At its free end, the brush roller of a robot vacuum cleaner needs a bearing that comes out with the roller and pulls off by hand, so that hair can be cleared.

- The roller ends in a 3 mm steel pin. A felt washer, 16 mm across and 2 mm thick, lies against the roller's face; the pin stands 4.5 mm out of the felt.
- The bearing sits in the end of the roller's chamber: a round roof of radius 22 mm about the axis, and upright sides 44 mm apart below it. It goes in from below.
- A guard then closes the chamber 9.5 mm below the axis. Its stop stands 6.2 mm beyond the felt.
- Brush drag pushes sideways with 1 N in normal running and 7 N at most, in a snag at this end, at 1,145 rpm.
- No lubrication; dust and hair.
- 200,000 a year.

The bearing must run dry, so I mould the whole cap in acetal and let the pin turn directly in it. The pin slides at 0.18 m/s. With 7 N on 3 x 3.8 mm the pressure is 0.61 MPa, which by itself is light for acetal. But what wears and heats a dry bearing is pressure times speed, and plain acetal stands about 0.1 MPa m/s. Normal running, with 1 N, takes 0.016. A snag takes 0.11, slightly over the limit: the bearing bears that for seconds, but not for long. So the robot's controller must stop the roller when a snag lasts more than a few seconds.

The outline follows the chamber: a half round of 21.7 mm radius with straight sides below, 0.3 mm clear all round. Its flat foot, 9.5 mm below the axis, stands on the guard. So the cap can't turn with the pin, and needs no fastening.

It is 6 mm thick, which leaves 0.2 mm to the guard's stop. The bore is 3.2 mm wide and blind, 4.8 mm deep: the pin ends 0.3 mm short of its floor, and no hair gets in from outside.

A solid block would sink and warp. The outer side is hollowed to a 1.8 mm floor, a 1.6 mm rim and a 7 mm boss round the bore. The face toward the felt stays flat.

The part in OpenSCAD (millimetres):

```openscad
// Bearing cap. The origin is on the roller's axis, in the face toward the felt; z points outward along the axis, and y up.
// FLOOR_Z (top of the guard) and ROLLER_Z (the axis) are heights above the room's floor.

$fn = 180;

PLAY = 0.3;
DRAFT = 0.6;
LEAD_IN = 0.4;
FLOOR_Z = 10;
ROLLER_D = 42;
ROLLER_BITE = 1.5;  // the room's floor bends the bristles by so much, and the axis lies lower by it
ROLLER_Z = ROLLER_D / 2 - ROLLER_BITE;
ROLLER_PIN = 3;
TUNNEL_R = ROLLER_D / 2 + 1;
CAP_T = 6;

r = TUNNEL_R - PLAY;
low = FLOOR_Z - ROLLER_Z;
edge = 0.6;      // chamfer around the outer face
wall = 1.6;
floor_t = 1.8;
fillet_r = 0.9;  // around the pocket's floor
boss_d = 7;
eps = 0.01;
skin = 0.001;    // thickness of the layers that are hulled
steps = 16;

// The pocket's side from the wall down to the floor: [distance from the side's top edge, z].
pocket_side = [
    for (i = [0 : steps])
        let (a = 180 + DRAFT + i * (90 - DRAFT) / steps)
        [(CAP_T - floor_t - fillet_r) * tan(DRAFT) + fillet_r / cos(DRAFT) + fillet_r * cos(a),
         floor_t + fillet_r + fillet_r * sin(a)]
];

module shape(inset) {
    intersection() {
        circle(r - inset);
        translate([-r, 0]) square([2 * r, r]);
    }
    translate([inset - r, low + inset]) square([2 * (r - inset), -low - inset]);
}

module layer(inset, z) {
    translate([0, 0, z]) linear_extrude(skin) shape(inset);
}

module body() {
    hull() {
        layer(0, 0);
        layer((CAP_T - edge) * tan(DRAFT), CAP_T - edge);
        layer(CAP_T * tan(DRAFT) + edge, CAP_T - skin);
    }
}

module pocket() {
    hull() {
        layer(wall - eps * tan(DRAFT), CAP_T + eps);
        for (p = pocket_side) layer(wall + p[0], p[1]);
    }
}

module boss() {
    rotate_extrude()
        polygon(concat(
            [[0, floor_t / 2], [0, CAP_T], [boss_d / 2, CAP_T]],
            [for (p = pocket_side) [boss_d / 2 + p[0], p[1]]],
            [[boss_d / 2 + pocket_side[steps][0], floor_t / 2]]
        ));
}

// A hole from its chamfered mouth at z = 0 to its floor.
module bore(d, depth) {
    rotate_extrude()
        polygon([
            [0, -eps],
            [d / 2 + LEAD_IN + eps, -eps],
            [d / 2, LEAD_IN],
            [d / 2, depth],
            [0, depth]
        ]);
}

difference() {
    union() {
        difference() {
            body();
            pocket();
        }
        boss();
    }
    bore(ROLLER_PIN + 0.2, CAP_T - 1.2);
}
```
